Behind a 120 mm wide and 116 mm high opening in a vehicle's 1.5 mm steel skin, a loudspeaker must sit sunk, so that nothing knocks its grille in a dry factory hall. The speaker, centred on the opening, has a flange 108 mm square that takes four M3 screws from the front on a 92 mm square; its grille stands 16 mm in front of the flange's back, and its magnet, 60 mm across, reaches 28 mm behind it. The bay carries only the 0.3 kg speaker, must close the gap between speaker and skin, and is needed 100 times a year.

The bay is a pan: a floor for the speaker's flange and four walls out to the skin. One blank of 1.5 mm DC01, laser-cut and folded, gives all five faces, and steel of the skin's own thickness welds to it easily. Walls no longer than their bends would leave a slit 2.1 mm wide up each of the four corners, and the gap round the speaker not quite closed. So above its bend each wall runs on by 1.4 mm at both ends, which brings neighbours' inner edges within 0.14 mm of each other. A TIG weld along the outside shuts each corner, and its filler also closes the hole, 1.5 mm square, that the bends leave at the corner's foot.

Inside it measures 120 × 116 mm, the same as the opening, so the walls continue the cut edge without a step. That leaves 6 mm beside the flange and 4 above and below. The floor lies 22 mm behind the skin's inner face. With the skin's 1.5 mm, the 16 mm grille ends 7.5 mm below the outside.

A 64 mm hole passes the magnet with 2 mm all round. The four screw holes are 4.2 mm, for press-in M3 nuts: a thread cut in 1.5 mm sheet would have only three turns.

CAD program (FreeCAD, mm):

```python
"""Speaker bay."""

import FreeCAD as App
import Part
from FreeCAD import Vector

SHELL_T = 1.5
SPEAKER_BAY = (0, 519, 120, 116, 22)
SPEAKER_SCREWS = [(u, v) for u in (-46, 46) for v in (-46, 46)]
CLINCH = {3: 4.2, 4: 5.4, 5: 6.4}  # holes for self-clinching nuts
WELD_GAP = 0.1  # from a wall's end to the plane of its neighbour's inner face


def rounded_block(across, along, low, high, radius):
    """A block centred on the z axis, its two lower edges along y rounded."""
    block = Part.makeBox(across, along, high - low, Vector(-across / 2, -along / 2, low))
    edges = [e for e in block.Edges
             if abs(e.CenterOfMass.z - low) < 1e-6 and abs(e.CenterOfMass.y) < 1e-6]
    return block.makeFillet(radius, edges)


def folded(across, along, depth, t):
    """A channel along y of sheet t thick, across wide inside. Its bends have the inner radius t."""
    outside = rounded_block(across + 2 * t, along, -t, depth, 2 * t)
    inside = rounded_block(across, along + 2, 0, depth + 1, t)
    return outside.cut(inside)


def holes(shape, spots, d, low, high):
    rods = [Part.makeCylinder(d / 2, high - low, Vector(u, v, low)) for u, v in spots]
    return shape.cut(rods)


MIDDLE = [(0, 0)]


def recess(bay):
    """A four-sided pan behind an opening; z = 0 is its floor."""
    (_, _, w, h, depth), t = bay, SHELL_T
    side = folded(w, h - 2 * t, depth, t)
    end = folded(h, w - 2 * t, depth, t).rotated(Vector(0, 0, 0), Vector(0, 0, 1), 90)
    return side.fuse(end).removeSplitter()


def close_corners(pan, bay):
    """Lengthens the pan's walls above their bends, so that a weld along the outside can shut each corner."""
    (_, _, w, h, depth), t = bay, SHELL_T
    walls = []
    for across, along, angle in ((w, h, 0), (h, w, 90)):
        half = along / 2 - WELD_GAP
        for x in (across / 2, -across / 2 - t):
            wall = Part.makeBox(t, 2 * half, depth - t, Vector(x, -half, t))
            walls.append(wall.rotated(Vector(0, 0, 0), Vector(0, 0, 1), angle))
    return pan.multiFuse(walls).removeSplitter()


part = recess(SPEAKER_BAY)
part = close_corners(part, SPEAKER_BAY)
part = holes(part, SPEAKER_SCREWS, CLINCH[3], -SHELL_T, 0)
part = holes(part, MIDDLE, 64, -SHELL_T, 0)

result = part
Part.show(result)
```
